The whole press, 1,143 kg, is lifted by two eye bolts above its top cover. The strong beam that can bear this lies deeper, under the ceiling sheet. I need the piece that joins beam and eye, 80 a year.

Heights are from the top of the ceiling sheet:
- **Beam:** M24 thread from 3 mm below, in a hole 48 mm deep. The sheet between has a 25 mm hole.
- **Top cover:** its upper face is at 152 mm, with a 52 mm hole round the pillar. It goes on after the pillar is tight.
- **Eye bolt:** DIN 580 M24, thread 36 mm long, collar 50 mm across. The collar must stand clear above the cover.

The slings hang upright from a lifting beam. Reckon with one of them taking the full weight. The pillars stay on the machine in a dry, dusty room and can be seen.

With one sling slack, a pillar carries 1,143 × 9.81 = 11.2 kN. Its weakest section is the 19.5 mm relief behind the stud's thread: 11,210 / 298.6 = 38 MPa. Plain C45 is ample, turned in one piece and chromed because it stays in view.

- **Length:** 171 mm from ceiling to top, which puts the eye's collar 19 mm above the cover.
- **Diameter:** 50 mm, the same as the eye's collar. It leaves 1 mm all round in the cover's hole, and its foot bears on the ceiling sheet round the 25 mm hole.
- **Stud:** M24, 40 mm long. It reaches 37 mm into the beam and stops 11 mm short of the hole's end, so the foot seats first.
- **Eye thread:** the hole is 46 mm deep, 10 mm more than the eye's thread.
- **Cross hole:** 12 mm, 80 mm up, for a tommy bar. It lies below the cover and 39 mm clear of the eye's hole.

The model, in CadQuery:

```python
"""Lifting pillar."""

import cadquery as cq

PLATE = 3.04
CEILING_Z = 1438
ATTIC_Z = CEILING_Z + PLATE
TOMMY_D, TOMMY_Z = 12, 80  # the lifting pillars are screwed in with a tommy bar
EYE_Z = 1612
EYE_DEEP = 46
STUD_L = 40
STUD_RELIEF = 6


def relief(d, pitch):
    """The diameter of a thread's run-out groove, DIN 76."""
    return d - 1.5 * pitch


length = EYE_Z - ATTIC_Z

pillar = (
    cq.Workplane("XY")
    .circle(50 / 2)
    .extrude(length)
    .faces(">Z")
    .chamfer(2)
    .faces(">Z")
    .workplane()
    .hole(24, EYE_DEEP)
)

stud = (
    cq.Workplane("XY", origin=(0, 0, -STUD_L))
    .circle(24 / 2)
    .extrude(STUD_L - STUD_RELIEF)
    .faces("<Z")
    .chamfer(2)
)

groove = (
    cq.Workplane("XY", origin=(0, 0, -STUD_RELIEF))
    .circle(relief(24, 3) / 2)
    .extrude(STUD_RELIEF)
)

tommy_hole = (
    cq.Workplane("YZ", origin=(0, 0, TOMMY_Z))
    .circle(TOMMY_D / 2)
    .extrude(60, both=True)
)

result = pillar.union(groove).union(stud).cut(tommy_hole)
```
